- Holds a service lead down on a drone's deck, where it passes between two propellers.
- Lead: 3 mm in diameter, straight, lying on the deck along the craft. It is already in place when the clip goes on.
- Datum: the clip's centre on the deck. The lead runs 6 mm to the right of it.
- The deck is flat anodised aluminium, 1 mm thick, and may not be drilled here.
- The propellers' tips pass 26 mm to the right of the datum, from about 9 mm above the deck upward.
- Other loose leads cross above and must not catch on it.
- Spray, and fresh water to 3 m.
- Two a year.

The deck can't be drilled, so the clip is bonded, and its foot is made large for that: an ellipse of 36 x 24 mm, with about 570 mm² left beside the groove. Its edge stays 14 mm from the propellers' tips.

The lead is already lying there, so the groove is open at the bottom and the clip is set down over it. It is 3.3 mm wide and 3.15 mm high with a rounded roof, which keeps a 3 mm lead on the deck without crushing it. It lies 6 mm off centre, as the lead does. At the deck it is some 31 mm long, but the hump slopes in above, so its roof holds the lead down over some 26 mm.

The body rises to 8 mm as a smooth hump with no corner or screw head, so that crossing leads slide over it. Such a free shape costs nothing extra in sintered PA12.

The part in build123d (millimetres):

```python
"""Lead clip. The hump on the deck: it holds the service lead down between the rear propellers."""

from build123d import *

SLIP = 0.3
USB_D = 3
HUMP_AT, HUMP_L, HUMP_W, HUMP_H, HUMP_LEAD_Y = (-115, -12), 36, 24, 8, -18

with BuildPart() as clip:
    for size, z in ((1, 0), (0.85, HUMP_H * 0.45), (0.55, HUMP_H * 0.85), (0.25, HUMP_H)):
        with BuildSketch(Plane.XY.offset(z)):
            Ellipse(size * HUMP_L / 2, size * HUMP_W / 2)
    loft()
    with BuildSketch(Plane.YZ):
        with Locations((HUMP_LEAD_Y - HUMP_AT[1], 0)):
            SlotOverall(2 * USB_D + SLIP, USB_D + SLIP, rotation=90)
    extrude(amount=HUMP_L, both=True, mode=Mode.SUBTRACT)

result = clip.part
```
